Two identical discs, back to back, close a 50 mm valve; design one (12,000 a year). Datum: middle of the gate, x toward the seat, z up.
- Brass sealing ring: face at x = 20, 4 mm thick, 57.8 mm outside. Its inner rim, 44.7 mm bore, gets rolled inward to hold it.
- Stem head: 34 mm round, flats 22.8 mm apart across x, from z = 13 to 22, with a 22 mm neck above. It pushes, lifts and must not turn.
- Loose wedge, 21 mm wide: 20° ramp through x = 8 at z = 0, from z = -7 to 6.5, narrow end up. Its shoulders at z = -13 reach x = 10.5; lift it by them after about 1.5 mm of slack. Its foot is 5 mm thick.
- Body: guide slots reach x = 11.5, between y = ±35.5 and ±42.5. A floor ridge within x = ±4 tops out at z = -28.5.

Line pressure 10 bar; stem push 2 kN per disc.

Nearly all the work is on the back, so every pocket opens that way and the disc can be sand cast in grey iron and milled. It is 66 mm across and runs from x = 4 to 19, leaving the sealing ring 1 mm proud.

The ring's groove has a 76° inner wall that overhangs, so the rolled rim can't come out. The hook pocket is 9.5 mm high for the 9 mm head; that play lets the disc settle on its seat. The pocket stops at x = 12, which holds the head's flats from turning and leaves 4 mm of iron under the groove.

The ramp runs out on the disc's back, so the wedge can climb further as the rings wear. A ledge at z = -14.5 picks the wedge up. Below z = -24 the back is cut away to x = 9 to clear the ridge. Two ears reach y = ±40 and stay 2.5 mm clear in the cast guides.

CAD program (CadQuery, mm):

```python
"""Disc. The disc on the +x side; its origin is the middle of the gate."""

import cadquery as cq
from math import cos, hypot, radians, sin, tan

DRAFT = 1
FILLET = 3
EDGE = 1.5
SLOPE = tan(radians(DRAFT))
SEAT_X = 20
DISC_D, DISC_BACK, DISC_FACE, DISC_LEAD = 66, 4, 19, 1.5
RING_D = 58
RING_T = 4
DOVETAIL_D = 43
DOVETAIL = 76
DOVETAIL_SLOPE = 1 / tan(radians(DOVETAIL))
EAR_Y, EAR_T, EAR_H, EAR_Z = 40, 5, 24, 8
HEAD_Z = 13
HEAD_FILLET = 1
POCKET_W, POCKET_H, POCKET_X, POCKET_R, THROAT_W = 41, 9.5, 12, 3.5, 22
RAMP, RAMP_X, RAMP_W, RAMP_FOOT, RAMP_TOP = 20, 8, 22, -10, 16  # it runs out on the disc's back, so the wedge can follow wear
RELIEF_X, RELIEF_Z = 9, -24  # clears the floor ridge
WEDGE_BASE = -13
WEDGE_DROP, RECESS_W, RECESS_H, RECESS_X = 1.5, 29, 9, 12
LEDGE_Z = WEDGE_BASE - WEDGE_DROP


def rounded_rect(width, height, radius):
    return cq.Sketch().rect(width, height).vertices().fillet(radius)


def disc_blank(stock=0):
    """The disc as cast, with the two ears that run between the body's guides."""
    front, rim = DISC_FACE + stock, DISC_D / 2 - (DISC_FACE - DISC_LEAD - DISC_BACK) * SLOPE
    blank = (
        cq.Workplane("XZ")
        .polyline([(DISC_BACK, 0), (front, 0), (front, rim - DISC_LEAD - stock),
                   (DISC_FACE - DISC_LEAD, rim), (DISC_BACK, DISC_D / 2)])
        .close()
        .revolve(360, (0, 0, 0), (1, 0, 0))
    )
    ears = (
        cq.Workplane("YZ", origin=(DISC_BACK, 0, EAR_Z))
        .placeSketch(rounded_rect(2 * EAR_Y, EAR_H, FILLET))
        .extrude(EAR_T, taper=2 * DRAFT)
    )
    # fillet where the ears meet the rim
    return (
        blank.union(ears)
        .edges()
        .filter(lambda e: DISC_BACK + 1 < e.Center().x < DISC_BACK + EAR_T + 1
                and hypot(e.Center().y, e.Center().z) < DISC_D / 2)
        .fillet(EDGE)
    )


# dovetail groove for the ring
groove = (
    cq.Workplane("XZ")
    .polyline([(SEAT_X - RING_T, DOVETAIL_D / 2), (SEAT_X, DOVETAIL_D / 2 + RING_T * DOVETAIL_SLOPE),
               (SEAT_X, RING_D / 2), (SEAT_X - RING_T, RING_D / 2)])
    .close()
    .revolve(360, (0, 0, 0), (1, 0, 0))
)

# hook for the stem's head
head_top = HEAD_Z + POCKET_H
hook = (
    cq.Workplane("YZ")
    .polyline([(-POCKET_W / 2, HEAD_Z), (POCKET_W / 2, HEAD_Z), (POCKET_W / 2, head_top),
               (THROAT_W / 2, head_top), (THROAT_W / 2, HEAD_Z + DISC_D / 2),
               (-THROAT_W / 2, HEAD_Z + DISC_D / 2), (-THROAT_W / 2, head_top),
               (-POCKET_W / 2, head_top)])
    .close()
    .extrude(POCKET_X)
    .edges("|X and (<Y or >Y)")
    .fillet(POCKET_R)
    .edges(cq.selectors.BoxSelector((1, -THROAT_W / 2 - 0.5, head_top - 0.5),
                                    (POCKET_X - 1, THROAT_W / 2 + 0.5, head_top + 0.5)))
    .fillet(HEAD_FILLET)
)

# ledge that lifts the wedge
recess = (
    cq.Workplane("YZ", origin=(0, 0, LEDGE_Z + RECESS_H / 2))
    .placeSketch(rounded_rect(RECESS_W, RECESS_H, POCKET_R))
    .extrude(RECESS_X)
)

ramp_plane = cq.Plane(origin=(RAMP_X, 0, 0), xDir=(0, 1, 0), normal=(cos(radians(RAMP)), 0, sin(radians(RAMP))))
ramp = (
    cq.Workplane(ramp_plane)
    .center(0, (RAMP_FOOT + RAMP_TOP) / 2)
    .placeSketch(rounded_rect(RAMP_W, RAMP_TOP - RAMP_FOOT, POCKET_R))
    .extrude(-RECESS_X)
)

relief = cq.Workplane("XY").box(2 * RELIEF_X, DISC_D, DISC_D).translate((0, 0, RELIEF_Z - DISC_D / 2))

result = disc_blank().cut(groove).cut(hook).cut(recess).cut(ramp).cut(relief)
```
